A prism can be swung into the beam of a stage light and spun there. Two small motors do this, and this plate holds them. 3,000 are needed a year.

Take the beam axis at the plate's front face as origin, with z towards the tail. Both motors are NEMA 11, 28 mm square and 58 g, with a 22 mm pilot and M2.5 threads on a 23 mm square. They sit behind the plate with their shafts forward, at x ±21, y 25. Other motors fill the space on the far side of the beam, from y 7 downwards, so only one side plate can be reached: its inner face is at y 44, with M3 screws at x ±21.5, z 7.

Keep a 25 mm circle round the beam free. Each motor gives up to 0.02 N m and the arm is driven against end stops. Stray light must not be reflected.

The plate can be held along one edge only, so that edge has to resist the motors' weight and the knocks at the stops. I give it a single flange 53 mm wide, bent towards the tail, instead of two separate tabs. Two M3 screws, 43 mm apart, hold it to the side plate.

The flat part is 72 mm wide and runs from the flange to y 9.5, just past the motors and short of those on the far side. A 27 mm circle is cut out of its free edge for the beam.

Each motor has a 22.2 mm pilot hole, which centres it, and four 2.8 mm screw holes.

The material is 1.5 mm DC01, laser cut, bent once and blackened against reflections. The flange has 4.2 mm holes for clinched nuts, so the screws go in from outside the side plate.

CAD program (CadQuery, mm):

```python
"""Prism plate. Flat on z = 0, its front face, with z toward the tail."""

import math

import cadquery as cq

THIN = 1.5
CLINCH = {3: (4.2, 6.3, 1.5), 4: (5.4, 7.9, 2), 6: (8.7, 11, 4)}  # self-clinching nuts: shank, body, height
M3_CLINCH = CLINCH[3][0]  # hole for an M3 clinched nut
SMALL_MOTOR = (28, 23, 2.5, 16, 9)
PILOT = 22
SIDE_Y = 44
PLATE_SCREW_X = 21.5
TAB_H = 7
PRISM_MOTOR = (21, 25)


def both_sides(half):
    return [(-a, *rest) for a, *rest in half[::-1] if a] + half


def flange(t, width, height, corner=2):
    """A bend of radius t that starts at the origin along x, and its leg, which rises to that height."""
    s = math.sqrt(0.5)
    return (
        cq.Workplane("XZ")
        .moveTo(0, 0)
        .threePointArc((2 * t * s, 2 * t * (1 - s)), (2 * t, 2 * t))
        .lineTo(2 * t, height)
        .lineTo(t, height)
        .lineTo(t, 2 * t)
        .threePointArc((t * s, t * (2 - s)), (0, t))
        .close()
        .extrude(width / 2, both=True)
        .faces(">Z")
        .edges("|X")
        .fillet(corner)
    )


def small_motor_seat():
    """Holes for a NEMA 11 face."""
    return (
        cq.Workplane("XY")
        .circle(PILOT / 2 + 0.1)
        .rarray(SMALL_MOTOR[1], SMALL_MOTOR[1], 2, 2)
        .circle(1.4)
        .extrude(THIN)
    )


def plate_tabs(width):
    """The single flange toward +y by which the plate is screwed to the side plate."""
    screws = (
        cq.Workplane("XZ")
        .pushPoints(both_sides([(PLATE_SCREW_X, TAB_H)]))
        .circle(M3_CLINCH / 2)
        .extrude(-SIDE_Y)
    )
    return (
        flange(THIN, width, TAB_H + 4.5)
        .rotate((0, 0, 0), (0, 0, 1), 90)
        .translate((0, SIDE_Y - 2 * THIN, 0))
        .cut(screws)
    )


plate = (
    cq.Workplane("XY")
    .polyline(both_sides([(PRISM_MOTOR[0] + 15, PRISM_MOTOR[1] - 15.5), (PRISM_MOTOR[0] + 15, SIDE_Y - 2 * THIN)]))
    .close()
    .extrude(THIN)
    .cut(cq.Workplane("XY").circle(13.5).extrude(THIN))
    .edges("|Z")
    .fillet(2)
)
for x, y in both_sides([PRISM_MOTOR]):
    plate = plate.cut(small_motor_seat().translate((x, y, 0)))
plate = plate.union(plate_tabs(2 * PLATE_SCREW_X + 10))

result = plate
```
